Two joints of a small robot arm have a servo on one side and, on the other, a ball bearing that needs a fixed journal, so 4,000 journals are needed a year. The journal stands on a flat aluminium floor over a 4.2 mm hole, 1.1 mm deep to the M3 nut pressed in behind it, and is held by an M3 screw with a 5.6 mm head; the bearing has a 5 mm bore, is 2.5 mm wide, and comes to lie with its near face about 1 mm above the floor, give or take what the bent brackets add up to. It must be free to settle along the journal, cannot be allowed to come off, and loads it sideways with up to 27 N while the joint swings slowly.

The bracket that carries the bearing is bent sheet, so the bearing's height varies. I let it float: the journal is 4.97 mm, 0.03 mm under the bore, and 4 mm long. The bearing lies from 1 to 3.5 mm, so it can move 0.9 mm inward before its bracket meets the floor, and 0.5 mm outward before it meets the screw's head, which is wider than the bore and keeps it on.

A screw in its clearance would leave the journal off centre. A nose of 4.1 mm, 0.6 mm long, therefore enters the 4.2 mm hole and stops well short of the nut. The bore is 3.1 mm, close on the screw.

All diameters share one axis, so the sleeve is turned from brass rod in one chucking, with 0.2 mm chamfers at both ends. Its weak point is the shoulder: only 0.4 mm of it bears on the floor round the hole, so the screw's torque must stay modest and is to be set by test.

The part in CadQuery (millimetres):

```python
"""Pivot sleeve."""

import cadquery as cq

CLINCH_HOLE = 4.2
PIVOT_BORE = 5
SLEEVE_LONG, SLEEVE_PLAY, SLEEVE_NOSE = 4, 0.03, 0.6  # the bearing floats on a sleeve, whose nose enters the clinch nut's hole
BUSH_BORE = 3.1
BUSH_CHAMFER = 0.2

SLEEVE_R = (PIVOT_BORE - SLEEVE_PLAY) / 2
NOSE_R = (CLINCH_HOLE - 0.1) / 2
PIVOT_SLEEVE = [(NOSE_R - BUSH_CHAMFER, -SLEEVE_NOSE), (NOSE_R, BUSH_CHAMFER - SLEEVE_NOSE), (NOSE_R, 0), (SLEEVE_R, 0), (SLEEVE_R, SLEEVE_LONG - BUSH_CHAMFER), (SLEEVE_R - BUSH_CHAMFER, SLEEVE_LONG)]

result = (
    cq.Workplane("XZ")
    .polyline([(BUSH_BORE / 2, -SLEEVE_NOSE), *PIVOT_SLEEVE, (BUSH_BORE / 2, SLEEVE_LONG)])
    .close()
    .revolve(360, (0, 0, 0), (0, 1, 0))
)
```
